Design the rear half of the insulating body for a three-pole air circuit breaker, 690 V, 2000 A. It closes three pole chambers, holds the fixed contacts and slides in the customer's cradle. Sizes in mm from the middle plane, the underside and the joint with the front half.

- Chambers 86 wide, 115 apart, open at the top in front of the joint. Rear face 44 behind the joint.
- Terminals 60 x 20, centred 57 and 169 up, ending 1 proud of the rear face.
- Upper terminals' holders: seat 26 behind the joint; M5 screws at 0/199 and ±30/139.5 from each pole's middle.
- M8 bolts from behind: ±174/287, ±164.5/13, ±57.5/18, ±57.5/218.
- Front partitions: hollow, 21 wide inside, free 8 deep up to 256.
- Side rails: underside 115 up, 8 high, 379 over both, for a 22 kg breaker.
- Holders' collars: 77.6 x 26.6 on the upper terminals, 80.2 x 30.2 on the lower ones, whose holders also seat 26 behind the joint.
- Steel sleeves, 10.5 outside, round the bolts at ±174/287; they end at the bolt seats.
- Arc chutes: each hangs by a 10 mm peg, 247 up in its pole's middle, that ends 6 behind the joint.
- Nuts for the covers over the chambers: M6, 16 x 12 x 6, lying 267 up in each pole's middle, from 15 to 27 behind the joint.
- Cradle's keys: slots 28 deep from behind, 219 to 235.5 up on both sides. Lifting hooks: notches 257.5 up on both sides.

A fault presses each upper terminal rearward with about 1.4 kN: 8 fingers x (50 + 120) N, estimated. Dry switch room; 20,000 a year.

The body has to insulate, stand arc heat and carry the breaker, so it is glass-filled polyester (SMC), compression moulded. The tool opens along the depth, with 0.5° draft.

Neighbouring chambers leave 29 mm between them (115 - 86). Solid resin that thick would cure slowly and sink, so each partition is cored, with about 6.5 mm left on either side, or 4 near the top. The cores stop short of the bolts at 18 and 218 up.

The partitions reach 8 mm past the joint and plug into the front ones. Up to a height of 256, hot gas then finds no straight gap from pole to pole.

The window frames stand 13.5 mm inside the back wall, and the upper holders sit on them from within. The 1.4 kN therefore presses each holder onto its frame and doesn't pull on its screws. The holes for those screws' inserts widen to the rear, so tightening draws the inserts into the taper.

Bolt seats lie 24 mm deep. A head and washer take 9, which keeps the steel 15 mm below the rear face.

The part in CadQuery (millimetres):

```python
"""Rear housing. x runs from the middle plane and z up from the underside; y runs rearward from the breaker's front face, so the joint is at y = 123."""

import cadquery as cq
from math import asin, copysign, cos, hypot, radians, sin, tan

RUN = 0.06  # room over a nut in its slot
PLAY = 0.2  # room round the locating lips, the laps and the nuts
DRAFT = 0.5
SIDES = (-1, 1)
PITCH = 115
POLES = (-PITCH, 0, PITCH)
HEIGHT, DEPTH, SPLIT = 300, 167, 123
TOP_HALF, FOOT_HALF, WAIST_HALF = 190, 177, 169.5
WALL, INNER_WALL = 4.5, 4
CHAMBER_HALF = 43
REBATE_Z = 293
LEDGE_Z = 288
WELL_REAR = 153
RAIL_Z = (115, 123)
RUNNER = (160, 166, 0, 3)
TOP_BOLTS = [(s * 174, 287) for s in SIDES]
FOOT_BOLTS = [(s * 164.5, 13) for s in SIDES]
FEET = [(s * PITCH / 2, z) for s in SIDES for z in (18, 218)]  # four of the bolts, in line with the feet of the mechanism in front
BOLT_SEAT = 143
NUT_FLOOR = 8
BOLT_SLEEVE = (10.5, 8.5)  # outside, inside: it takes the top bolts' preload off the resin
BOLT_HOLE = 9.2
BOLT_COUNTERBORE = 14.6
CORNER_POST = (152, 161, 2, 25)
CHUTE_NUT, NUT_SLOT, NUT_RIB, NUT_GRIP = (16, 12, 6), 7, 3, 0.15  # wide, long, high; the slot for its screw; the ribs that grip it, and by how much at the floor
SIDE_CORE_X, PARTITION_CORES = PITCH + CHAMBER_HALF + INNER_WALL, [(28, 115), (119, 208), (228, 252)]  # the double walls
LAP_DEEP, LAP_Z, LAP_WALL = 8, (3, 256), 2.5  # the rear partitions plug into the front ones, round the bolts
FIELD_DEEP = 1.5
RECESS_DEEP = 5
HEAD_CORE = (50.5, 64.5, 260, 295.5)
NECK_CORE = HEAD_CORE[2], REBATE_Z - INNER_WALL
FOOT_OUTLINE, FOOT_RADIUS = [(FOOT_HALF, 0), (179, RAIL_Z[0])], 2
# the rest of the outline, from halfway up the foot
REAR_OUTLINE = [((FOOT_HALF + 179) / 2, RAIL_Z[0] / 2), (179, RAIL_Z[0]), (189.5, RAIL_Z[0]), (189.5, RAIL_Z[1]), (183, RAIL_Z[1] + 1), (182.5, 148), (179, 154), (177.5, 237.5), (TOP_HALF, 237.5), (TOP_HALF, HEIGHT)]
KEY_SLOT = [(180, 223), (167, 223), (167, 219), (159.5, 219), (159.5, 226), (152.5, 226), (152.5, 232), (159.5, 232), (159.5, 235.5), (168, 235.5), (168, 232.5), (180, 232.5)]
KEY_SLOT_Y, LIFTING_X, LIFTING_NOTCH = 139, 178.5, (154, 257.5, 8)  # the notch: y, z, radius
LOCATING_LIP, LOCATING_LONG = (WAIST_HALF + PLAY, FOOT_HALF, 198, 237), 5.5
ROOF_Z, LEDGE_PAD, REAR_NUT = 280, (-10, 10, 283, 287.5), (138, 267)  # the nut: y, z
TONGUE_HALF, TONGUE_Y, TONGUE_Z, TONGUE_HOLE = 14.5, 125, 247, 10.5
WELL_GUIDES = [(128, 38, 38, 259, 269), (134, 38, 32, 215, 240)]  # front, inner x, the same on the outer walls, z0, z1
FRAME_Y, FRAME_SPANS = 149, [(127, 210), (34, 79)]  # inner face and heights of the window frames
UPPER_Z, LOWER_Z = 169, 57  # middles of windows and terminals
UPPER_WINDOW, LOWER_WINDOW, WINDOW_HIGH, WINDOW_SHIFT = 88, 80, 30, 1.5
UPPER_SCREWS, THROUGH_INSERT = [(0, 199), (-30, 139.5), (30, 139.5)], 10.5
RIM_HALF, RIM_HIGH, RIM_T = 39, 27, 3  # the upper windows' inner rim, which the holder covers
LOWER_SEAT = (80.6, 30.6)  # the lower windows' inside
BACK_POCKET_Y, LOW_POCKET, HIGH_POCKET_X, HIGH_POCKET_Z = 156, (-17, 17, 130.5, 145.5), (13, 44.5, 54), (193, 207)
CLIP_MOUTH, CLIP_SLIT, DIMPLE_D = (-10.5, 10.5, 20, 30), (-8, 8, 23, 27), 6
PARTING_GROOVE, CREEPAGE_GROOVES, GROOVE_Z = (55.2, 59.8), [(45.5, 49.5, 201), (64.5, 68.5, 201), (161, 164, 191.5), (169.3, 172.3, 191.5)], (24, 88, 130)
GROOVE_MOUTH = (42, 47.5, HIGH_POCKET_Z[0], CREEPAGE_GROOVES[0][2])  # the inner grooves run out into the high pockets
REAR_CORES = [(160, 173.5, 24, 186), (160, 178.5, 119, 147), (BOLT_SEAT - NUT_FLOOR, 185.5, 279, 295.5), (141, 185.5, 242, 276),
              (DEPTH - WALL, 174, 243, 275), (151, 168.5, 190, 215), (135, 168.5, 219, 238)]  # floor, outer x, z0, z1
BED_X = (24.5, 29.5)


def rect(u0, u1, v0, v1, radius=0):
    sketch = cq.Sketch().push([((u0 + u1) / 2, (v0 + v1) / 2)]).rect(abs(u1 - u0), abs(v1 - v0)).reset()
    return sketch.vertices().fillet(radius).reset() if radius else sketch


def field(s, x0, x1, z0, z1, radius=0):
    """A rectangle of the right side, on side s."""
    return rect(s * x0, s * x1, z0, z1, radius)


def each_pole(*rects):
    return [rect(c + u0, c + u1, *rest) for c in POLES for u0, u1, *rest in rects]


def both_sides(half):
    """The whole outline of which half is the right side, from the bottom up."""
    return [*half, *((-x, z) for x, z in half[::-1])]


def drafted(y0, y1, *sketches, angle=DRAFT):
    """Prisms from y0 to y1, which narrow by the draft on their way; the sketches are front views."""
    return cq.Workplane("XZ", origin=(0, y0, 0)).placeSketch(*sketches).extrude(y0 - y1, combine=False, taper=angle).solids()


def discs(y0, y1, diameter, *centres):
    """Round drafted prisms from y0 to y1."""
    deep = abs(y1 - y0)
    far = diameter / 2 - deep * tan(radians(DRAFT))
    return cq.Workplane("XZ").newObject(
        [cq.Solid.makeCone(diameter / 2, far, deep, cq.Vector(x, y0, z), cq.Vector(0, y1 - y0, 0)) for x, z in centres]
    )


def prism(y0, y1, corners):
    """A drafted prism from y0 to y1 on a polygon, whose hollow corners stay sharp."""
    following = corners[1:] + corners[:1]
    turn = sum(a[0] * b[1] - a[1] * b[0] for a, b in zip(corners, following))
    inset = copysign(abs(y1 - y0) * tan(radians(DRAFT)), turn)
    near, far = [], []
    for (x0, z0), (x, z), (x1, z1) in zip(corners[-1:] + corners[:-1], corners, following):
        before, after = hypot(x - x0, z - z0), hypot(x1 - x, z1 - z)
        ax, az = (x - x0) / before, (z - z0) / before
        bx, bz = (x1 - x) / after, (z1 - z) / after
        step = inset / (ax * bz - az * bx)
        near.append(cq.Vector(x, y0, z))
        far.append(cq.Vector(x + step * (bx - ax), y1, z + step * (bz - az)))
    sides = [[near[k - 1], near[k], far[k], far[k - 1]] for k in range(len(near))]
    faces = [cq.Face.makeFromWires(cq.Wire.makePolygon(points, close=True)) for points in (near, far, *sides)]
    return cq.Workplane(obj=cq.Solid.makeSolid(cq.Shell.makeShell(faces)))


def partition_cores(spans, wall=INNER_WALL):
    return [field(s, CHAMBER_HALF + wall, PITCH - CHAMBER_HALF - wall, *span, 2) for s in SIDES for span in spans]


def nut_slot(c, z, below, top, deep, ribbed=True):
    """A cross in the pole at c: the nut lies on z, and the slot for its screw runs from so far below it up to top.
    The nut slides in freely to the floor, so deep, where a rib on each side grips it."""
    taper = deep * tan(radians(DRAFT))
    slit, half, grip, middle = NUT_SLOT / 2, CHUTE_NUT[0] / 2 + taper + 2 * PLAY, (CHUTE_NUT[0] - NUT_GRIP) / 2 + taper, z + CHUTE_NUT[2] / 2
    under, over = z - taper, z + CHUTE_NUT[2] + taper + RUN
    rib = [(half, middle - NUT_RIB / 2), (grip, middle - NUT_RIB / 4), (grip, middle + NUT_RIB / 4), (half, middle + NUT_RIB / 2)] if ribbed else []
    outline = both_sides([(slit, z - below), (slit, under), (half, under), *rib, (half, over), (slit, over), (slit, top)])
    return [(c + u, v) for u, v in outline]


UPPER_PLACES = [(c + x, z) for c in POLES for x, z in UPPER_SCREWS]

root, span, sky, half_high = DEPTH - 2, CHAMBER_HALF + 2, HEIGHT + 10, WINDOW_HIGH / 2

foot = both_sides(FOOT_OUTLINE)
foot = cq.Sketch().polygon([*foot, foot[0]]).vertices("<Y").fillet(FOOT_RADIUS).reset()
housing = drafted(SPLIT, DEPTH, foot).union(prism(SPLIT, DEPTH, both_sides(REAR_OUTLINE)))
housing = housing.union(drafted(SPLIT + 1, SPLIT - LOCATING_LONG, *[field(s, *LOCATING_LIP) for s in SIDES]))
housing = housing.union(drafted(SPLIT, DEPTH, *[field(s, *RUNNER) for s in SIDES], angle=0))

# the chambers' backs: ledge with its pad, window frames, tongue and guides
housing = housing.cut(drafted(SPLIT, DEPTH - WALL, *each_pole((-CHAMBER_HALF, CHAMBER_HALF, WALL, ROOF_Z, 3))))
housing = housing.cut(drafted(SPLIT, WELL_REAR, *each_pole((-CHAMBER_HALF, CHAMBER_HALF, ROOF_Z + WALL, sky))))
housing = housing.union(drafted(WELL_REAR, SPLIT, *each_pole(LEDGE_PAD)))
housing = housing.union(drafted(root, FRAME_Y, *each_pole(*[(-span, span, *frame) for frame in FRAME_SPANS])))
housing = housing.union(drafted(root, FRAME_Y, *each_pole(
    (-BED_X[1] - 2, BED_X[1] + 2, CLIP_MOUTH[2] - 3, CLIP_MOUTH[2] + 2),
    (-14, 14, CLIP_MOUTH[2], FRAME_SPANS[1][0] + 2),
)))
tongues = each_pole((-TONGUE_HALF, TONGUE_HALF, TONGUE_Z - 15, ROOF_Z + 2))
housing = housing.union(drafted(root, TONGUE_Y, *[tongue.vertices("<Y").fillet(14).reset() for tongue in tongues]))
housing = housing.cut(discs(SPLIT, DEPTH - 7, TONGUE_HOLE, *[(c, TONGUE_Z) for c in POLES]))
for y, inner, outer, *heights in WELL_GUIDES:
    guides = [rect(c + s * (outer if s * c > 0 else inner), c + s * span, *heights) for c in POLES for s in SIDES]
    housing = housing.union(drafted(root, y, *guides))
# the corner posts keep the lowest bolts out of the outer chambers
post = drafted(root, SPLIT, rect(*CORNER_POST).vertices("<X and >Y").fillet(6).reset())
housing = housing.union(post).union(post.mirror("YZ"))

# double walls
housing = housing.union(drafted(SPLIT, SPLIT - LAP_DEEP, *partition_cores([(LAP_Z[0] + PLAY, LAP_Z[1] - PLAY)], INNER_WALL + PLAY)))
housing = housing.cut(drafted(SPLIT - LAP_DEEP, DEPTH - 2 * WALL, *partition_cores(PARTITION_CORES, INNER_WALL + LAP_WALL), *partition_cores([NECK_CORE])))
# slots down the partitions' tops, and a notch under each locating lip
under = LOCATING_LIP[2] - 0.5
housing = housing.cut(drafted(SPLIT, SPLIT + 35, *[field(s, PITCH / 2 - 3, PITCH / 2 + 3, HEAD_CORE[2], HEIGHT + 50) for s in SIDES]))
housing = housing.cut(drafted(SPLIT, SPLIT + WALL, *[field(s, WAIST_HALF + 0.5, TOP_HALF, under - 8.5, under) for s in SIDES]))
for floor, *core in REAR_CORES:
    housing = housing.cut(drafted(SPLIT, floor, *[field(s, SIDE_CORE_X, *core, 2) for s in SIDES]))

# the rear face: windows, pockets and creepage grooves
housing = housing.cut(drafted(FRAME_Y + RIM_T, FRAME_Y, *each_pole((-RIM_HALF, RIM_HALF, UPPER_Z - RIM_HIGH / 2, UPPER_Z + RIM_HIGH / 2))))
middles = [c - c / PITCH * WINDOW_SHIFT for c in POLES]
housing = housing.cut(drafted(DEPTH, FRAME_Y + RIM_T, *[rect(x - UPPER_WINDOW / 2, x + UPPER_WINDOW / 2, UPPER_Z - half_high, UPPER_Z + half_high) for x in middles], angle=5))
housing = housing.cut(drafted(DEPTH, DEPTH - WALL - 1, *each_pole((-LOWER_WINDOW / 2, LOWER_WINDOW / 2, LOWER_Z - half_high, LOWER_Z + half_high))))
housing = housing.cut(drafted(FRAME_Y, DEPTH - WALL, *each_pole((-LOWER_SEAT[0] / 2, LOWER_SEAT[0] / 2, LOWER_Z - LOWER_SEAT[1] / 2, LOWER_Z + LOWER_SEAT[1] / 2))))
deep = DEPTH - REAR_NUT[0]
for c in POLES:
    sizes = c, REAR_NUT[1], INNER_WALL, LEDGE_Z, deep
    housing = housing.cut(prism(DEPTH, REAR_NUT[0], nut_slot(*sizes)))
    housing = housing.cut(prism(DEPTH, REAR_NUT[0] + CHUTE_NUT[1], nut_slot(*sizes, ribbed=False)))
inner, *ends = HIGH_POCKET_X
high_pockets = [rect(c + s * inner, c + s * ends[s * c > 0], *HIGH_POCKET_Z, 2.5) for c in POLES for s in SIDES]
housing = housing.cut(drafted(DEPTH, BACK_POCKET_Y, *each_pole((*LOW_POCKET, 2.5)), *high_pockets))
housing = housing.cut(drafted(DEPTH, DEPTH - 3, *each_pole(CLIP_MOUTH), angle=35))
housing = housing.cut(drafted(DEPTH, FRAME_Y + WALL, *each_pole(CLIP_SLIT)))
housing = housing.cut(discs(DEPTH, DEPTH - FIELD_DEEP, DIMPLE_D, *[(c, TONGUE_Z) for c in POLES]))
housing = housing.cut(drafted(DEPTH, DEPTH - RECESS_DEEP, *[field(s, *PARTING_GROOVE, -5, sky) for s in SIDES]))
housing = housing.cut(drafted(DEPTH, DEPTH - 3, *[field(s, x0, x1, *heights) for s in SIDES for x0, x1, top in CREEPAGE_GROOVES for heights in (GROOVE_Z[:2], (GROOVE_Z[2], top))]))
x0, x1, *heights = GROOVE_MOUTH
housing = housing.cut(drafted(DEPTH, DEPTH - 3, *[rect(c + s * x0, c + s * x1, *heights) for c in POLES for s in SIDES if s * c <= 0]))

# slots for the cradle's keys, and notches for the lifting hooks
for s in SIDES:
    housing = housing.cut(prism(DEPTH, KEY_SLOT_Y, [(s * x, z) for x, z in KEY_SLOT]))
y, z, radius = LIFTING_NOTCH
mouth_y, mouth = DEPTH + radius, radius + 0.5
lean = asin((mouth - radius) / (mouth_y - y))
side_view = (
    cq.Workplane("YZ", origin=(-HEIGHT, 0, 0))
    .moveTo(y - radius * sin(lean), z - radius * cos(lean))
    .threePointArc((y - radius, z), (y - radius * sin(lean), z + radius * cos(lean)))
    .lineTo(mouth_y - mouth * sin(lean), z + mouth * cos(lean))
    .lineTo(mouth_y - mouth * sin(lean), z - mouth * cos(lean))
    .close()
    .extrude(2 * HEIGHT)
)
for s in SIDES:
    notch = drafted(DEPTH, DEPTH - 3 * radius, field(s, LIFTING_X, TOP_HALF + 1, z - 2 * radius, z + 2 * radius))
    housing = housing.cut(notch.intersect(side_view))

# bolt holes and insert seats
housing = housing.cut(discs(DEPTH, BOLT_SEAT, BOLT_COUNTERBORE, *TOP_BOLTS, *FOOT_BOLTS, *FEET))
housing = housing.cut(discs(BOLT_SEAT + 1, SPLIT - LAP_DEEP - 1, BOLT_HOLE, *FOOT_BOLTS, *FEET))
housing = housing.cut(discs(BOLT_SEAT + 1, SPLIT - LAP_DEEP - 1, BOLT_SLEEVE[0] + 0.6, *TOP_BOLTS))
housing = housing.cut(discs(DEPTH, FRAME_Y, THROUGH_INSERT, *UPPER_PLACES))

result = housing
```
